The rear castor of a 2.1 kg robot swivels on a plumb 5 mm kingpin, under a 2.29 mm aluminium web that slopes down 3.4 degrees to the rear and has a 12.7 mm hole, with four 6-32 clearance holes round it on a 19.56 mm circle, in plan 45 degrees off the robot's long axis. This part holds the kingpin's two 695 bearings (5 × 13 × 4 mm), which a spacer 10.6 mm across, but 7.5 mm at its ends, keeps 2 mm apart; the lower bearing's underside lies 15 mm below the web, measured on the kingpin's axis. It takes up to 21 N upward from the floor and the castor's own weight when the robot is lifted, and it must fit between two walls 33.5 mm apart. Quantity: 100 a year.

Load comes from both directions, so each bearing gets a positive stop. A shoulder between them rests on the lower bearing when the robot stands, and holds up the upper one when it is lifted. The shoulder is 1.95 mm thick against the 2 mm spacer, so the inner rings clamp on the spacer and the outer rings aren't squeezed. Its 11 mm hole clears the spacer's 10.6 mm.

The body is turned from 6061-T6 bar, 26 mm in diameter, and bored from each end. The bearing seats are 12.99 mm, a light press. Above the upper seat the bore opens to 13.4 mm, so that the bearing drops in freely until its seat.

The top is then faced at 3.4 degrees on an angle plate and tapped in the same tilt. The body bolts flat to the sloping web while the kingpin stays plumb. Because of the tilt, the four threads leave only about 1.15 mm to the bore and 1.2 mm to the outside at the thinnest, which is enough for 21 N.

The part in build123d (millimetres):

```python
"""Swivel housing. A bearing on each side of the shoulder: the lower one carries the robot, the upper one the hanging castor.
The top slopes with the frame, so that the kingpin stands plumb.
z counts up the kingpin's axis from the lower bearing's underside, 15 mm below the web; +y is the robot's rear."""

import math
from build123d import *

INCH = 25.4
UNC6 = (3.5, 0.794)  # 6-32 UNC
HUB_R = 0.77 * INCH / 2  # 0.770 in hub pattern
HUB_XY = HUB_R * math.cos(math.radians(45))
CHAMFER = 0.3
RAKE = 3.4  # the frame slopes down to the castor
BEARING_695 = (5.0, 13.0, 4.0, 7.6)
SWIVEL_D, SWIVEL_H, SWIVEL_HOLE, SWIVEL_THREAD = 26.0, 15.0, 11.0, 7.0
SWIVEL_SEAT, SWIVEL_MOUTH, SWIVEL_FLOAT, SWIVEL_BLANK = 12.99, 13.4, 0.05, SWIVEL_H + 1
KING_SPACER = (5.1, 7.5, 2.0)  # bore, outside at the ends, length
SWIVEL_SPAN = BEARING_695[2] + KING_SPACER[2]


def square(half):
    return [(-half, -half), (half, -half), (half, half), (-half, half)]


HUB_DIAGONALS = square(HUB_XY)


def blind_thread(thread, depth):
    """A tapped hole below z = 0, with the drill's run-out under it."""
    d, pitch = thread
    core, drilled = round((d - pitch) / 0.05) * 0.05, depth + 1.6 * pitch
    with BuildPart() as hole:
        with BuildSketch(Plane.XZ):
            Polygon((0, 0), (0, -drilled - 0.18 * core), (core / 2, -drilled), (core / 2, -depth), (d / 2, -depth), (d / 2, 0), align=None)
        revolve(axis=Axis.Z)
    return hole.part


SWIVEL_FACE = Pos(0, 0, SWIVEL_H) * Rot(-RAKE, 0, 0)

width, seat, mouth = BEARING_695[2], SWIVEL_SEAT / 2, SWIVEL_MOUTH / 2
with BuildPart() as part:
    with BuildSketch(Plane.XZ):
        Polygon((seat + CHAMFER, 0), (SWIVEL_D / 2 - CHAMFER, 0), (SWIVEL_D / 2, CHAMFER), (SWIVEL_D / 2, SWIVEL_BLANK), (mouth, SWIVEL_BLANK),
                (mouth, SWIVEL_SPAN + width + 0.5), (seat, SWIVEL_SPAN + width), (seat, SWIVEL_SPAN - SWIVEL_FLOAT), (SWIVEL_HOLE / 2, SWIVEL_SPAN - SWIVEL_FLOAT),
                (SWIVEL_HOLE / 2, width), (seat, width), (seat, CHAMFER), align=None)
    revolve(axis=Axis.Z)
    split(bisect_by=Plane(SWIVEL_FACE), keep=Keep.BOTTOM)
    with Locations(*[SWIVEL_FACE * Pos(x, y) for x, y in HUB_DIAGONALS]):
        add(blind_thread(UNC6, SWIVEL_THREAD), mode=Mode.SUBTRACT)

result = part.part
```
